Gas valves stand at 35 mm pitch on a panel, but the lines they feed leave the cabinet at 29 mm pitch. Design the tube that takes up one step of this difference. From the floor of the valve's weld socket as origin, with x along the gas flow: the socket is 6.1 mm in diameter and 2 mm deep. The next fitting has a 6 mm weld end that begins at x = 56, y = 6 and also points along x. Both joints are welded by an orbital head, which needs about 10 mm of straight tube outside the joint. The gas is high-purity nitrogen at up to 2 bar; a little precursor vapour may creep back. Each machine has two, which makes 20 a year.

Two elbows would need more than 6 mm of offset and add welds, so I bend one tube. It is 316L, 6 × 0.8 mm, the same metal and outside diameter as the fittings' weld ends, and is electropolished for clean gas.

The tube runs straight for 13.5 mm, slants across over the next 29 mm, and ends with another 13.5 mm along x. The slant is only atan(6 / 29) = 11.7°. At a 13 mm bend radius each bend uses up 1.3 mm of its leg, so about 12 mm stays straight at each end: 10 mm outside the valve's socket, as the welding head needs.

Both bends lie in one plane and are equal and opposite, so the ends come out parallel. Turned over about its own axis, the same tube steps to the other side.

The model, in CadQuery:

```python
"""Inner jog. From a carrier valve to its line outside."""

import math

import cadquery as cq

LINE_D = 6
LINE_WALL = 0.8
LINE_BEND = 13
STAGGER = 14
CARRIER_PITCH = 29
STICK_PITCH = 35
JOG_L = 42
JOG_END, FAN_OUT = 13.5, STICK_PITCH - CARRIER_PITCH
JOG_WAYS = {
    name: [(0, 0), (JOG_END, 0), (long - JOG_END, across), (long, across)]
    for name, long, across in (
        ("Inner jog", JOG_L + STAGGER, FAN_OUT),
        ("Outer jog", JOG_L, 2 * FAN_OUT),
    )
}
name = "Inner jog"
corners = JOG_WAYS[name]
d = LINE_D
wall = LINE_WALL
radius = LINE_BEND

start, (x1, y1), (x2, y2), end = corners
angle = math.atan2(y2 - y1, x2 - x1)
setback = radius * math.tan(angle / 2)  # from a corner to where its bend begins
dx, dy = setback * math.cos(angle), setback * math.sin(angle)

path = (
    cq.Workplane("XY")
    .moveTo(*start)
    .lineTo(x1 - setback, y1)
    .tangentArcPoint((x1 + dx, y1 + dy), relative=False)
    .lineTo(x2 - dx, y2 - dy)
    .tangentArcPoint((x2 + setback, y2), relative=False)
    .lineTo(*end)
)

result = cq.Workplane("YZ").circle(d / 2).circle(d / 2 - wall).sweep(path)
```
